- Small bracket beside a turned cabinet foot. It keeps the foot from unscrewing and softens the corner between foot and base.
- Datum: the foot's axis, and the base's underside for depths.
- Foot: 46 mm collar against the base, rounded in (R5) from about 10 mm down; 30 mm neck from 17 to 21.5 mm, with R3 corners; then out to a bulb about 51 mm across at 26 mm.
- The foot is already tight when the bracket is slid in from the side.
- Base: a 2.5 mm pilot, 18 deep, 35 mm from the axis, for a 3.5 x 25 screw with a head up to 7 mm.
- It carries no weight.
- Painted, indoors; four per cabinet, 1,600 a year.

To unscrew, the foot has to move down. A tooth under its collar stops that, so the bracket is coped to the foot's profile and reaches into the neck, 7.7 mm further in than the collar's edge. The cope keeps 0.3 mm of room, so the piece slides in past a painted foot.

It is beech, 15 mm thick, sawn and then shaped. From the tooth, 25.5 mm below the base, the underside sweeps up through a 14 mm hollow to a 5 mm end, 48 mm from the axis.

The screw passes through 8 mm of wood, which leaves 17 mm in the base. Its head, 2.9 mm high, sits in a 7.5 mm counterbore from below. As the underside slopes, the head is sunk on the side towards the foot but stands up to 0.8 mm proud on the other, where its rounded edge gives a mop little to catch on.

The part in FreeCAD (millimetres):

```python
"""Knee, the bracket beside the foot. Z is the foot's axis and runs up from the floor; the base's underside is at FOOT_H."""

import math

import FreeCAD as App
import Part
from FreeCAD import Vector

BOARD = 15
FOOT_H = 90
BACK_CLEAR = 4
FOOT = [(0, 0, 0), (11, 0, 0), (11, 5, 3), (16, 8, 5), (16, 16, 5), (11.5, 20, 3), (22, 42, 3), (24.5, 43.5, 1),
        (29, 53, 14), (27, 64, 8), (15, 68.5, 3), (15, 73, 3), (23, 76.5, 5), (23, FOOT_H, 0), (0, FOOT_H, 0)]
KNEE = [(12, FOOT_H, 0), (12, 64.5, 0), (28, 64.5, 0), (31, 77, 14), (48, 85, 0), (48, FOOT_H, 0)]
KNEE_GAP, KNEE_SCREW_R, KNEE_SEAT, KNEE_SEAT_D = 0.3, 35, 8, 7.5  # the knee is coped to the foot and screwed to the base


def outline(corners):
    """A face in XZ through the corners, each rounded by its own radius."""
    points = [Vector(u, 0, v) for u, v, _ in corners]
    starts, ends, arcs = [], [], []
    for i, (_, _, radius) in enumerate(corners):
        point = points[i]
        start = end = point
        arc = None
        if radius:
            back = (points[i - 1] - point).normalize()
            ahead = (points[(i + 1) % len(points)] - point).normalize()
            half = back.getAngle(ahead) / 2
            length = radius / math.tan(half)
            start = point + back * length
            end = point + ahead * length
            middle = point + (back + ahead).normalize() * (radius / math.sin(half) - radius)
            arc = Part.Arc(start, middle, end).toShape()
        starts.append(start)
        ends.append(end)
        arcs.append(arc)

    edges = []
    for i, arc in enumerate(arcs):
        edges.append(Part.LineSegment(ends[i - 1], starts[i]).toShape())
        if arc:
            edges.append(arc)
    return Part.Face(Part.Wire(edges))


# The foot with the gap around it; its inner side starts one gap out, so that the offset ends on the axis
foot = outline([(max(u, KNEE_GAP), v, radius) for u, v, radius in FOOT]).makeOffset2D(KNEE_GAP, join=2)
foot = foot.revolve(Vector(0, 0, 0), Vector(0, 0, 1), 360)
foot = foot.rotated(Vector(0, 0, 0), Vector(0, 0, 1), 180)  # the seam faces away from the knee

screw = Part.makeCylinder(BACK_CLEAR / 2, KNEE_SEAT, Vector(KNEE_SCREW_R, 0, FOOT_H - KNEE_SEAT))
seat = Part.makeCylinder(KNEE_SEAT_D / 2, FOOT_H - KNEE_SEAT, Vector(KNEE_SCREW_R, 0, 0))

# It reaches into the foot's neck, so the foot can't unscrew
knee = outline(KNEE).translated(Vector(0, -BOARD / 2, 0)).extrude(Vector(0, BOARD, 0))
knee = knee.cut(foot).cut(screw).cut(seat)

result = knee
Part.show(result)
```
